This plate bolts a pneumatic chuck to a machine table and closes its 135 mm cylinder from below; 600 are needed a year. Measured from the table and the axis, it takes four M10 cap screws (at 45° and every 90°), six M10 threads (0°, every 60°) and two 10 H7 dowels (150°, 330°) on a 185 mm circle, a body 165 mm across standing at 15 mm with nine M6 threads at 75 mm radius (30°, every 40°) and a 6 mm pin at 90°, a 25 mm sleeve ending at 5 mm, and a piston resting at 19.5 mm whose 100 mm boss hangs to 16 mm. Air at up to 7 bar arrives from a block on top at x ±23.5, y −90.5 mm, held by M6 screws at x ±11; the left feed goes on to the body at 74 mm radius, 255.4°, the right one beneath the piston, and the central bore must stay vented.

C45 is strong enough unhardened, since nothing slides here. The plate is turned from a sawn disc, drilled in a jig and ground flat underneath.

An M10 head is 16 mm across, so on the 185 mm circle it reaches 100.5 mm radius. With a 1 mm edge chamfer, that makes the rim 203 mm.

A spigot 4.5 mm high centres the body, carries the joint's O-ring and stops the piston. Its 116 mm recess leaves 1 mm under the piston's boss for air to spread.

At 7 bar the joint is parted by 0.7 MPa × 13,820 mm² = 9.7 kN, or 1.1 kN on each of nine screws. Their counterbores are 7 mm deep and leave 8 mm of plate under the heads.

Two 5 mm air ways run in from the rim, 8 mm above the table, with M6 threads for plugs. Recesses 8 mm across hold face seals where air enters from the block and where it goes on to the body. A groove 4 × 0.8 mm in the underside vents the bore to the rim.

The model, in CadQuery:

```python
"""Flange plate. Mounting flange and lower end of the cylinder. Origin: middle of the mounting face."""

from math import atan2, cos, degrees, hypot, radians, sin, tan
import cadquery as cq


class HoleSize:
    def __init__(self, drill, depth, mouth=0, tap=0, pitch=0, tap_depth=0):
        self.drill, self.depth, self.mouth = drill, depth, mouth
        self.tap, self.pitch, self.tap_depth = tap, pitch, tap_depth


class Seal:
    def __init__(self, bore, cord, root, width):
        self.bore, self.cord, self.root, self.width = bore, cord, root, width


DRILL_POINT = 118
EDGE = 0.5
LEAD_IN, LEAD_IN_LENGTH = 0.8, 1.4  # where an O-ring enters
RUNNING_PLAY = 0.05
SLEEVE_SEAL = Seal(24.7, 3.5, 30.9, 4.3)  # JIS B 2401 P25
BASE_SEAL = Seal(132, 1.5, 132.7, 2)
PORT_SEAL = Seal(5, 1.5, 8, 1.2)  # a face seal: its recess is 8 across and 1.2 deep
FLANGE_D, FLANGE_H, FLANGE_EDGE = 203, 15, 1
MOUNT_PCD = 185
MOUNT_HOLE, MOUNT_HOLE_ANGLES = HoleSize(11, FLANGE_H, 12.5), range(45, 360, 90)
MOUNT_THREAD, MOUNT_THREAD_ANGLES = HoleSize(8.5, FLANGE_H, 10.6, 10, 1.5, FLANGE_H), range(0, 360, 60)
MOUNT_DOWEL, MOUNT_DOWEL_ANGLES = HoleSize(10, FLANGE_H, 11.5), (150, 330)  # 10 H7
SPIGOT_H, SPIGOT_BORE, SPIGOT_SEAL_Z = 4.5, 116, 17.5
FOOT_SEAL_Z = 10
VENT_W, VENT_DEPTH, VENT_ANGLE = 4, 0.8, 90  # keeps the central bore open to the air on a flat table
BASE_SCREW_R, BASE_SCREW_ANGLES = 75, range(30, 360, 40)
BASE_SCREW_HOLE = HoleSize(6.6, FLANGE_H)
BASE_SCREW_SEAT = HoleSize(11, 7, 11.6)
PIN_D = 6
PIN_ANGLE = 90
PIN_SEAT = HoleSize(PIN_D, 9, 6.8)
CYLINDER_D = 135
PISTON_Z = FLANGE_H + SPIGOT_H
SLEEVE_D = 25
BLOCK_T = 20
BLOCK_FACE = 103
BLOCK_Y = BLOCK_T / 2 - BLOCK_FACE
BLOCK_HOLE_Y, BLOCK_SCREW_X = 2.5, 11
BLOCK_SCREW_THREAD = HoleSize(5, 12, 6.6, 6, 1, 9.5)
PORT_X = 23.5
AIR_D, AIR_Z = 5, 8
AIR_SPREAD = degrees(atan2(PORT_X, -BLOCK_Y - BLOCK_HOLE_Y))
CLOSE_ANGLE, OPEN_ANGLE = 270 - AIR_SPREAD, 270 + AIR_SPREAD
FEED_R, RISER_R, OPEN_R = hypot(PORT_X, BLOCK_Y + BLOCK_HOLE_Y), 74, 54.5
FLANGE_DROP = HoleSize(AIR_D - 0.5, FLANGE_H - AIR_Z)
CLOSE_WAY = HoleSize(AIR_D, FLANGE_D / 2 - RISER_R + 3, 0, 6, 1, 8)
OPEN_WAY = HoleSize(AIR_D, FLANGE_D / 2 - OPEN_R + 1, 0, 6, 1, 8)


def polar(radius, angle, z=0.0):
    return radius * cos(radians(angle)), radius * sin(radians(angle)), z


def ring_of(radius, angles):
    return [polar(radius, angle) for angle in angles]


def pair(x, y):
    return [(-x, y), (x, y)]


def on_rim(diameter, angle, z):
    """The mouth of a radial hole in a round wall, its z axis pointing outward."""
    return cq.Workplane(cq.Plane(polar(diameter / 2, angle, z), (0, 0, 1), polar(1, angle)))


def groove(seal, radius, z, way=1):
    """The four corners of an O-ring groove in a turned outline that runs up (1) or down (-1)."""
    first, last = z - way * seal.width / 2, z + way * seal.width / 2
    return [(radius, first), (seal.root / 2, first), (seal.root / 2, last), (radius, last)]


def turned(outline):
    """A solid of revolution about z from its (radius, z) corners."""
    return cq.Workplane("XZ").polyline(outline).close().revolve(360, (0, 0, 0), (0, 1, 0))


def drill(body, size, places, flat=False):
    """Cuts a hole, with its mouth and thread, into the body at each point of the workplane."""
    core, wide = size.drill / 2, (size.tap or size.drill) / 2
    mouth = max(size.mouth / 2, wide)
    point = 0 if flat else core / tan(radians(DRILL_POINT / 2))
    outline = [(0, 1.5), (mouth, 1.5)]
    if mouth > wide:
        outline += [(mouth, 0), (wide, wide - mouth)]
    if 0 < size.tap_depth < size.depth:
        outline += [(wide, -size.tap_depth), (core, -size.tap_depth), (core, -size.depth)]
    else:
        outline += [(wide, -size.depth)]
    cutter = turned(outline + [(0, -size.depth - point)]).val()
    return body.cut(places.eachpoint(lambda place: cutter.moved(place), True))


CLOSE_MOUTH = on_rim(FLANGE_D, CLOSE_ANGLE, AIR_Z)
OPEN_MOUTH = on_rim(FLANGE_D, OPEN_ANGLE, AIR_Z)
SEALED_DROPS = ring_of(FEED_R, (CLOSE_ANGLE, OPEN_ANGLE)) + [polar(RISER_R, CLOSE_ANGLE)]
BLOCK_SCREWS = pair(BLOCK_SCREW_X, BLOCK_Y + BLOCK_HOLE_Y)

bore, rim, spigot = SLEEVE_D / 2, FLANGE_D / 2, (CYLINDER_D - RUNNING_PLAY) / 2
plate = turned([
    (bore + EDGE, 0), (rim - FLANGE_EDGE, 0), (rim, FLANGE_EDGE),
    (rim, FLANGE_H - FLANGE_EDGE), (rim - FLANGE_EDGE, FLANGE_H), (spigot, FLANGE_H),
    *groove(BASE_SEAL, spigot, SPIGOT_SEAL_Z),
    (spigot, PISTON_Z - EDGE), (spigot - EDGE, PISTON_Z),
    (SPIGOT_BORE / 2 + EDGE, PISTON_Z), (SPIGOT_BORE / 2, PISTON_Z - EDGE), (SPIGOT_BORE / 2, FLANGE_H),
    (bore + LEAD_IN, FLANGE_H), (bore, FLANGE_H - LEAD_IN_LENGTH),
    *groove(SLEEVE_SEAL, bore, FOOT_SEAL_Z, -1), (bore, EDGE),
])
top = cq.Workplane("XY", origin=(0, 0, FLANGE_H))
# Seen from below x is reversed; the ring of base screws is symmetric about the y axis
below = cq.Workplane(cq.Plane((0, 0, 0), (-1, 0, 0), (0, 0, -1)))

# To the machine's table
plate = drill(plate, MOUNT_HOLE, top.pushPoints(ring_of(MOUNT_PCD / 2, MOUNT_HOLE_ANGLES)))
plate = drill(plate, MOUNT_THREAD, top.pushPoints(ring_of(MOUNT_PCD / 2, MOUNT_THREAD_ANGLES)))
plate = drill(plate, MOUNT_DOWEL, top.pushPoints(ring_of(MOUNT_PCD / 2, MOUNT_DOWEL_ANGLES)))
# To the body and the air block
base_screws = below.pushPoints(ring_of(BASE_SCREW_R, BASE_SCREW_ANGLES))
plate = drill(plate, BASE_SCREW_HOLE, base_screws)
plate = drill(plate, BASE_SCREW_SEAT, base_screws, flat=True)
plate = drill(plate, PIN_SEAT, top.pushPoints([polar(BASE_SCREW_R, PIN_ANGLE)]))
plate = drill(plate, BLOCK_SCREW_THREAD, top.pushPoints(BLOCK_SCREWS))
# Air ways
plate = drill(plate, CLOSE_WAY, CLOSE_MOUTH)
plate = drill(plate, OPEN_WAY, OPEN_MOUTH)
plate = drill(plate, FLANGE_DROP, top.pushPoints(SEALED_DROPS + [polar(OPEN_R, OPEN_ANGLE)]))
plate = drill(plate, HoleSize(PORT_SEAL.root, PORT_SEAL.width), top.pushPoints(SEALED_DROPS), flat=True)
vent = (
    cq.Workplane("XY")
    .box(rim, VENT_W, VENT_DEPTH, centered=(False, True, False))
    .rotate((0, 0, 0), (0, 0, 1), VENT_ANGLE)
)
plate = plate.cut(vent)

result = plate
```
